Design the fixed part of a small outrunner motor that drives a quadcopter's propeller. Heights are from the arm's upper face. Four M2 screws come up through the arm, two 12 mm apart along it and two 16 mm apart across it, and their tips reach 3 mm. Between the screws the arm has four open slots, 3.2 mm wide, at 45 degrees to its length and from 6.4 to 11.1 mm off the motor's axis. Two bearings, 2 x 5 x 2.5 mm, carry the shaft, at 0 to 2.5 and 9.5 to 12 mm.

The wound stator sits from 5 to 11 mm. Its bore is 7.04 mm, with a flat 3.29 mm from the axis on the side away from its leads, and its coils hang down to 4 mm. A steel ring, 21 mm inside and 23 outside, spins round it with its lower edge at 3 mm. Three 1.2 mm leads must leave along the arm beneath that ring. The load is 3.9 N upward and 0.05 N·m of torque, with cooling by air only. 16,000 a year.

Both bearings and the stator must share one axis, so I turn the part from aluminium 6061-T6 bar, then mill the openings. Aluminium also draws heat out of the stator.

A 7 mm tube carries the stator, with a 4.99 mm bearing seat at each end and a 4.2 mm bore between them that leaves a shoulder for each bearing. The tube's flat, 3.25 mm from the axis, sets the stator so that its leads meet their notch. Behind the flat the wall over the upper bearing is only 0.75 mm.

The foot is 3 mm thick inside 19.6 mm, for one and a half diameters of M2 thread. The screw tips end flush, 1 mm under the coils. Outside that it drops to 2.4 mm, 0.6 mm below the spinning ring. Four notches go down to 1 mm, so the leads, still bending down from the coils, pass about 0.5 mm clear of the ring. They must be bedded in epoxy on the notch floor before the ring goes on, or they can spring up into it. The other notches and four curved slots let air in.

The model, in build123d:

```python
"""Motor base."""

from build123d import *

M2 = 2
EDGE_BREAK = 0.3
MOTOR_D = 23
BASE_RIM = 2.4
FOOT_PITCHES = (12, 16)
BASE_T, BASE_PAD_D = 3, 19.6  # the base is thicker inside the ring, for 1.5 diameters of thread
NOTCH_W, NOTCH_FLOOR, NOTCH_CORNER = 7.5, 1, 1.3  # four notches in the rim; the phase wires pass 0.5 clear of the turning ring
NOTCH_R, SIDE_NOTCH_R = 8, 10
BASE_VENT_R, BASE_VENT_W, BASE_VENT_ARC = 7.5, 3, 22
TUBE_D, TUBE_TOP, TUBE_BORE, STATOR_SEAT_D, TUBE_FLAT = 7, 12, 4.2, 8.4, 3.25  # the flat clocks the stator's leads to their notch
BEARING_D = 5
BEARING_W = 2.5
SEAT_D = BEARING_D - 0.01
COIL_RISE = 1
COIL_CLEAR = 1  # from the tips of the motor screws to the coils
STATOR_Z = BASE_T + COIL_CLEAR + COIL_RISE
LEAD_IN = 0.2
CUT = Mode.SUBTRACT


def rounded(points, radius=0):
    """A face through corners (x, y) or (x, y, radius of their own)."""
    with BuildSketch(mode=Mode.PRIVATE) as sketch:
        with BuildLine():
            Polyline([p[:2] for p in points], close=True)
        make_face()
        for x, y, *own in points:
            if r := own[0] if own else radius:
                fillet(sketch.vertices().sort_by_distance((x, y, 0))[0], r)
    face = sketch.sketch.face()
    return face if face.normal_at().Z > 0 else -face


def arc_slots(radius, width, arc, count, first=0):
    with BuildSketch(mode=Mode.PRIVATE) as sketch:
        for k in range(count):
            with BuildLine(mode=Mode.PRIVATE) as path:
                CenterArc((0, 0), radius, first + k * 360 / count - arc / 2, arc)
            SlotArc(path.edge(), width)
    return sketch.sketch


def turned(profile, radius=0):
    """The solid that a profile of (radius, height) corners sweeps about z."""
    with BuildPart(mode=Mode.PRIVATE) as part:
        with BuildSketch(Plane.XZ):
            add(rounded(profile, radius))
        revolve(axis=Axis.Z)
    return part.part


MOTOR_SCREWS = [(s * FOOT_PITCHES[0] / 2, 0) for s in (-1, 1)] + [(0, s * FOOT_PITCHES[1] / 2) for s in (-1, 1)]
BASE_OUTSIDE = [(MOTOR_D / 2, BASE_RIM), (BASE_PAD_D / 2, BASE_RIM), (BASE_PAD_D / 2, BASE_T), (STATOR_SEAT_D / 2, BASE_T), (STATOR_SEAT_D / 2, STATOR_Z),
                (TUBE_D / 2, STATOR_Z), (TUBE_D / 2, TUBE_TOP - EDGE_BREAK)]

r, seat = MOTOR_D / 2, SEAT_D / 2
with BuildPart() as part:
    add(turned([(seat + LEAD_IN, 0), (r - EDGE_BREAK, 0), (r, EDGE_BREAK), *BASE_OUTSIDE, (TUBE_D / 2 - EDGE_BREAK, TUBE_TOP), (seat + LEAD_IN, TUBE_TOP),
                (seat, TUBE_TOP - LEAD_IN), (seat, TUBE_TOP - BEARING_W), (TUBE_BORE / 2, TUBE_TOP - BEARING_W), (TUBE_BORE / 2, BEARING_W), (seat, BEARING_W), (seat, LEAD_IN)]))
    with BuildSketch():
        add(arc_slots(BASE_VENT_R, BASE_VENT_W, BASE_VENT_ARC, 4, 45))
        with Locations(MOTOR_SCREWS):
            Circle(M2 / 2)
    extrude(amount=BASE_T, mode=CUT)
    with BuildSketch(Plane.XY.offset(NOTCH_FLOOR)):  # ways for the phase wires and the cooling air
        for radius, first in ((NOTCH_R, 0), (SIDE_NOTCH_R, 90)):
            with PolarLocations(radius + NOTCH_W / 2, 2, first):
                RectangleRounded(NOTCH_W, NOTCH_W, NOTCH_CORNER)
    extrude(amount=BASE_T - NOTCH_FLOOR, mode=CUT)
    with Locations((TUBE_FLAT, 0, STATOR_Z)):
        Box(TUBE_D, TUBE_D, TUBE_TOP, align=(Align.MIN, Align.CENTER, Align.MIN), mode=CUT)

result = part.part
```
